Between the copper in a stator slot and the earthed iron we need insulation for a motor on a 400 V drive, with windings up to 155 °C.

Measure from the shaft axis. The slot starts under the tooth tips at 30.2 mm, where it is 4.8 wide. It widens evenly to 11.0 at its floor, at 48, and the floor's corners have a 4 mm radius. The iron is 86 mm long, with sharp stamped edges at both ends.

The coil, 56 turns of 1.12 mm wire, is pulled in through the slot's mouth along with a separate wedge that closes the mouth. The wedge needs an overlap with this piece. Afterwards everything is varnished. Every motor has 18 slots, so that makes 18,000 a year.

Copper needs every bit of the slot, so the insulation must be thin: 0.25 mm PET, as polyester film faced with polyester fleece. This laminate suits class F, and the fleece soaks up varnish. It is cut on a steel-rule die and folded hot over a form.

The piece is a U that follows the slot with 0.03 mm of play. Its floor corners are rounded to match the iron, so the film does not bridge them and waste room. The legs run up to 30.3 mm, just under the tooth tips. This leaves their full height for the wedge to overlap.

It is 92 mm long and stands 3 mm out of the iron at each end. There it keeps the wires off the stamped edges and lengthens the surface path from copper to iron.

CAD program (CadQuery, mm):

```python
"""Slot liner."""

import math
import cadquery as cq

SHEET = 0.5
SHEETS = 172
SLOTS = 18
TOOTH_W = 5.8
SLOT_TOP = 30.2
SLOT_FLOOR = 48
SLOT_R = 4
LINER_T, LINER_CUFF, LINER_PLAY = 0.25, 3, 0.03
STACK_L = SHEET * SHEETS
SLOT_PITCH = 360 / SLOTS


def slot_half(x, inset=0.0):
    """Half the width of a slot at x from the axis, between teeth with parallel sides."""
    half = math.radians(SLOT_PITCH / 2)
    return x * math.tan(half) - (TOOTH_W / 2 + inset) / math.cos(half)


def slot_shape(top, inset):
    """The slot that lies along +x, from top to its floor, made smaller by inset."""
    floor = SLOT_FLOOR - inset
    points = [
        (top, -slot_half(top, inset)),
        (floor, -slot_half(floor, inset)),
        (floor, slot_half(floor, inset)),
        (top, slot_half(top, inset)),
    ]
    return cq.Sketch().polygon(points + points[:1]).vertices(">X").fillet(SLOT_R - inset).reset()


LINER_TOP = SLOT_TOP + 0.1  # its legs run up under the tooth tips

bore = (
    cq.Workplane("XY")
    .placeSketch(slot_shape(SLOT_TOP, LINER_PLAY + LINER_T))
    .extrude(STACK_L + 2 * LINER_CUFF)
)
liner = (
    cq.Workplane("XY")
    .placeSketch(slot_shape(LINER_TOP, LINER_PLAY))
    .extrude(STACK_L + 2 * LINER_CUFF)
    .cut(bore)
)

result = liner
```
